The front edge of a mower deck is raised to let tall grass in, which leaves a gap that stones can fly out of. Four of these parts hang side by side across it.

Heights are from the line of fixing bolts:
- The deck's front lip is flat steel from 13 mm above to 11 mm below the line.
- The gap to close runs on down to 41 mm below.
- Each part has two M6 bolts, 76 mm apart. The bolt pairs of neighbouring parts are 130 mm from middle to middle.
- A steel strip 20 mm high, centred on the line, clamps all four against the lip.

Grass must push them aside and they must fall back by themselves, in sun, cold and wet. 2000 a year.

Natural rubber, 4 mm thick, bends under grass, springs back and takes blows from stones. Sun and ozone crack it in time, so it needs a black grade with antiozonant. One steel-rule die cuts outline and holes in a single stroke.

The flap is 127 mm wide, which leaves 3 mm to its neighbour so that each swings alone. Four narrow flaps also mean that a tuft opens only part of the front. Its height is 52 mm: 11 mm above the bolts, just more than the clamp strip covers, and 41 mm below, level with the bottom of the gap. About 30 mm hangs free below the lip.

The two 6.6 mm holes lie well inside the clamped band, so the strip carries the pull over the full width and the bolts don't tear out. The corners are rounded to 3 mm.

CAD program (build123d, mm):

```python
"""Flap."""

from build123d import *

SIDES = (-1, 1)  # left, right


def pair(width, centre=(0, 0)):
    return [(centre[0] + i * width / 2, centre[1]) for i in SIDES]


PLATE_T = 4
CLEAR = {3: 3.4, 4: 4.5, 5: 5.5, 6: 6.6, 8: 9, 10: 11}
FLAP_W = 127
FLAP_H = 52
FLAP_BOLTS = 76
STRIP_H = 20

with BuildPart() as flap:
    with BuildSketch():
        with Locations((0, STRIP_H / 2 + 1 - FLAP_H / 2)):
            RectangleRounded(FLAP_W, FLAP_H, 3)
        with Locations(*pair(FLAP_BOLTS)):
            Circle(CLEAR[6] / 2, mode=Mode.SUBTRACT)
    extrude(amount=PLATE_T)

result = flap.part
```
